Dirt is sucked up into a pool cleaner's tray through two flat chimneys. When the pump stops, it must not fall back. Design the flap that closes a chimney by itself and opens with the flow; there is no spring.

The datum is the hinge axis, with x toward the chimney. The chimney's top edge is level, 2 mm below the axis. Its bore spans x 5.5 to 21.5 and is 100 mm wide, with 2 mm walls. Open-topped hinge seats, 3.8 mm wide, stand beyond both ends with their inner faces 55.3 mm from the middle. Washers close them 2 mm above the axis. Behind the hinge, at x −5.4, stands an upright wall; the flap should stop against it at 70°. The pump can supply 5 kPa. Quantity: 400,000 a year, two in each cleaner.

With no spring, only weight under water can shut the flap, so density picks the material. PP floats and ABS barely sinks. Acetal is 1.41 times as heavy as water and slides well when wet.

The plate is 24 × 109 mm and 2 mm thick, and covers the chimney's walls on all sides. The whole flap is about 6.8 cm³ and presses down with about 0.03 N in water. Less than 20 Pa over the 16 × 100 mm bore lifts it, a trifle against 5 kPa.

A 3.5 mm pin runs along the hinge edge and ends in stubs, 62.5 mm from the middle. They drop into the seats from above with 0.3 mm of play, and the washers keep them in.

Two lugs, 9.3 mm high and 10 mm from the axis, meet the wall at 70°. The flap therefore never passes upright, from where it wouldn't fall shut. The mould parts through the pin, without slides.

The model, in build123d:

```python
"""Inlet flap. Sinks onto its chimney, so that dirt can't fall back; its stubs along y are its hinge. Two lugs stop it on the upright wall behind the hinge."""

import math
from build123d import *

DRAFT, RIB_DRAFT = 1.0, 0.6
INLET_X = 80
INLET_L = 16
INLET_TOP = 38
INLET_WALL = 2
INLET_HINGE, INLET_SWING, INLET_LUG_Y, INLET_PIN_D = (66.5, 40), 70, 56.5, 3.5
FILTER_Z = 66
TUB = (-58, 58, -64, 64, 20)


def mitres(points, closed=True):
    """For each corner, the step that moves both of its sides 1 mm to their left."""
    steps, n = [], len(points)
    for k, p in enumerate(points):
        pairs = [(points[k - 1], p)] * (closed or k > 0) + [(p, points[(k + 1) % n])] * (closed or k < n - 1)
        left = [Vector(a[1] - b[1], b[0] - a[0]).normalized() for a, b in pairs]
        steps.append((left[0] + left[-1]) / (1 + left[0].dot(left[-1])))
    return steps


def anticlockwise(points):
    return points if sum(a[0] * b[1] - b[0] * a[1] for a, b in zip(points, points[1:] + points[:1])) > 0 else points[::-1]


def oblong(x0, x1, y0, y1, r=0):
    return [(x0, y0, r), (x1, y0, r), (x1, y1, r), (x0, y1, r)]


def outline(corners, z=0.0, inset=0.0):
    """A closed wire of lines and arcs from corners (x, y, radius), moved inward by inset."""
    corners = anticlockwise(list(corners))
    spots = [Vector(c[0], c[1], z) + step * inset for c, step in zip(corners, mitres(corners))]
    bends = []
    for k, p in enumerate(spots):
        a, b = (spots[k - 1] - p).normalized(), (spots[(k + 1) % len(spots)] - p).normalized()
        half = math.radians(a.get_angle(b)) / 2
        if corners[k][2]:
            r = max(corners[k][2] - math.copysign(1, b.cross(a).Z) * inset, 0.3)
            bends.append([p + a * r / math.tan(half), p + (a + b).normalized() * (r / math.sin(half) - r), p + b * r / math.tan(half)])
        else:
            bends.append([p])
    edges = []
    for bend, following in zip(bends, bends[1:] + bends[:1]):
        edges += [Edge.make_three_point_arc(*bend)] if len(bend) > 1 else []
        edges.append(Edge.make_line(bend[-1], following[0]))
    return Wire(edges)


def prism(corners, z0, z1, draft=DRAFT, inset=0.0):
    """The outline at z0, carried to z1, where it is smaller by its draft."""
    ends = [outline(corners, z0, inset), outline(corners, z1, inset + abs(z1 - z0) * math.tan(math.radians(draft)))]
    return Solid.make_loft(ends, ruled=True) if draft else Solid.extrude(Face(ends[0]), (0, 0, z1 - z0))


def rod(x, z, d, y0, y1):
    return Solid.make_cylinder(d / 2, abs(y1 - y0), Plane((x, min(y0, y1), z), z_dir=(0, 1, 0)))


low, long = INLET_TOP - INLET_HINGE[1], INLET_X + INLET_L / 2 + INLET_WALL + 0.5 - INLET_HINGE[0]
swing = math.radians(INLET_SWING)
reach = INLET_HINGE[0] - (TUB[1] + 3 + (FILTER_Z - 52) * math.tan(math.radians(RIB_DRAFT)))
lug_x = 10
lug_h = (reach + lug_x * math.cos(swing)) / math.sin(swing)
with BuildPart() as flap:
    add(prism(oblong(0, long, 1.9 - INLET_LUG_Y, INLET_LUG_Y - 1.9, 1), 0, low, 2))
    add(rod(0, 0, INLET_PIN_D, -INLET_LUG_Y - 6, INLET_LUG_Y + 6))
    add([prism(oblong(lug_x - 0.15, lug_x + 2, y - 8, y + 8), low + 1, lug_h) for y in (-26, 26)])

result = flap.part
```
